The spindle in a dental handpiece's head guides and turns a bur with a 2.35 mm shank, whose end is cut to a flat that leaves 1.8 mm; the flat begins 3.8 mm above the neck's axis, our datum. Above, a 3 × 6 × 2 mm ball bearing sits from 2.7 to 4.7 mm, with a still disc directly over it that has a 4.4 mm hole; below, a gear's 3 mm bore sits from −2.75 to −5.55 mm, its toothed end reaches up to −1.9 mm with a 3.6 mm recess round the spindle, and the housing's nose hole, 3.1 mm across, ends at −6.3 mm. Between them another gear turns 1.87 mm from the spindle's axis at its closest. Torque is 2 N cm at 40,000 rpm and 3 N cm at most, with oil and steam; the shop can't finish a hardened bore under 3 mm and needs 4,000 a year.

Burs are pushed in and out daily, so the tube is stainless 420, hardened and ground outside. The bore is under 3 mm and can't be finished afterwards, so it is reamed to 2.36 mm while soft. How far hardening and the gear's press fit move it is to be tested on samples.

The outside steps from 3.012 mm, a press fit for the gear, to 3.4 mm, then to 3.0 mm for the upper bearing. The steps locate gear and bearing, and the middle stays 0.17 mm clear of the passing gear and 0.1 mm clear of the recess in its own. Both ends taper over 0.3 mm to start the press fits. The lower end turns in the nose hole with a gap of 0.04 mm, which keeps coarse dirt out; finer dust and fluid can pass. The bearing behind it has shields, which hinder them but don't seal.

A broached flat, 0.9 mm long, stands 1.84 mm from the far side of the guiding bore and turns the bur; its lower edge stops the shank at 3.8 mm. Round it the hole is 2.4 mm wide for 1.4 mm, so the shank is guided only below, over 9.6 mm. Apart from the end tapers, the thinnest wall is 0.3 mm, at the top.

The model, in OpenSCAD:

```openscad
// Bur tube.

$fn = 96;

GEAR_FIT = 0.012;  // onto a ground seat in a hardened gear
EDGE = 0.1;
LEAD = 0.3;  // length of the taper that starts a press fit
GEAR_BORE = 3;
TOOTH_H = 0.85;
HEAD_TIP = 1.9;  // from the tooth tips to the crossing of the axes in the head, where the apexes of both gears meet
BEARING_W = 2;
UPPER_BORE = 3;
NOSE_Z = -6.3;
UPPER_Z = 2.7;
BUR_BORE = 2.36;  // reamed before hardening instead of honed after it
BUR_FLAT = 1.84;
BUR_FLAT_L = 0.9;
DRIVE_HOLE_D = 2.4;  // round the driving flat and the reamer's run-out, where the shank is not guided
DRIVE_HOLE_L = 1.4;
TUBE_D = 3.4;
TUBE_TOP = UPPER_Z + BEARING_W;

eps = 0.01;

// Outline of the stepped shaft, with both ends chamfered.
gear_r = (GEAR_BORE + GEAR_FIT) / 2;
gear_z = -HEAD_TIP - TOOTH_H;
BUR_TUBE = [
    [gear_r - EDGE, NOSE_Z],
    [gear_r, NOSE_Z + LEAD],
    [gear_r, gear_z],
    [TUBE_D / 2, gear_z],
    [TUBE_D / 2, UPPER_Z],
    [UPPER_BORE / 2, UPPER_Z],
    [UPPER_BORE / 2, TUBE_TOP - LEAD],
    [UPPER_BORE / 2 - EDGE, TUBE_TOP]
];

module tube() {
    rotate_extrude()
        polygon(concat([[0, NOSE_Z]], BUR_TUBE, [[0, TUBE_TOP]]));
}

module bur_bore() {
    translate([0, 0, NOSE_Z - eps])
        cylinder(d = BUR_BORE, h = TUBE_TOP - BUR_FLAT_L - NOSE_Z + eps);
}

flat_x = BUR_FLAT - BUR_BORE / 2;

module drive_hole() {
    translate([0, 0, TUBE_TOP - DRIVE_HOLE_L])
        linear_extrude(DRIVE_HOLE_L + eps)
            difference() {
                circle(d = DRIVE_HOLE_D);
                translate([flat_x, -DRIVE_HOLE_D])
                    square([DRIVE_HOLE_D, 2 * DRIVE_HOLE_D]);
            }
}

difference() {
    tube();
    bur_bore();
    drive_hole();
}
```
